Four M3 button-head screws hold a prosthetic hand to the printed PETG top of its wrist housing. They stand evenly on a 32 mm circle, are tightened to 0.4 N m, and have heads 5.7 mm across over 3.4 mm holes. Something must spread their pull so that the plastic doesn't creep and let them loosen.

A harness with its plug comes through a 20 mm hole in the middle, which must stay clear. On the wearer's arm the part lies in a round recess of 39 mm diameter. The screws are 12 mm long and can spare 2 mm for it. Fifty hands a year need one each.

At 0.4 N m a screw pulls about 0.4 / (0.2 × 0.003) = 667 N. Under the bare head that is 667 / 16.4 = 41 MPa, too much for PETG over time. One ring under all four heads spreads it to about 15 MPa, and can't turn or get lost as four washers would.

The ring is 1.5 mm thick, within what the screws can spare. It is laser-cut from 5052-H32 sheet: flat, light and free of rust, with no further machining.

The outside is 38.6 mm, which drops into the 39 mm recess with 0.2 mm all round. The 24 mm bore stands 2 mm back from the cable hole, so the harness doesn't rub on a metal edge. The screw circle then lies near the middle of a 7.3 mm wide band, with metal on both sides of each 3.4 mm hole.

The part in CadQuery (millimetres):

```python
"""Backing ring. It spreads the wrist screws' pull: at 0.4 N m the plastic under it bears 15 MPa. On the arm it lies in the 39 mm recess, and it takes 1.5 of the 2 mm that the screws can spare."""

import cadquery as cq

WRIST_PCD = 32
WRIST_SCREW_HOLE = 3.4
BACKING_RING = (24, 38.6, 1.5)  # bore, outside, thickness

bore, outside, thickness = BACKING_RING
result = (
    cq.Workplane("XY")
    .circle(outside / 2)
    .circle(bore / 2)
    .polarArray(WRIST_PCD / 2, 45, 360, 4)
    .circle(WRIST_SCREW_HOLE / 2)
    .extrude(thickness)
)
```
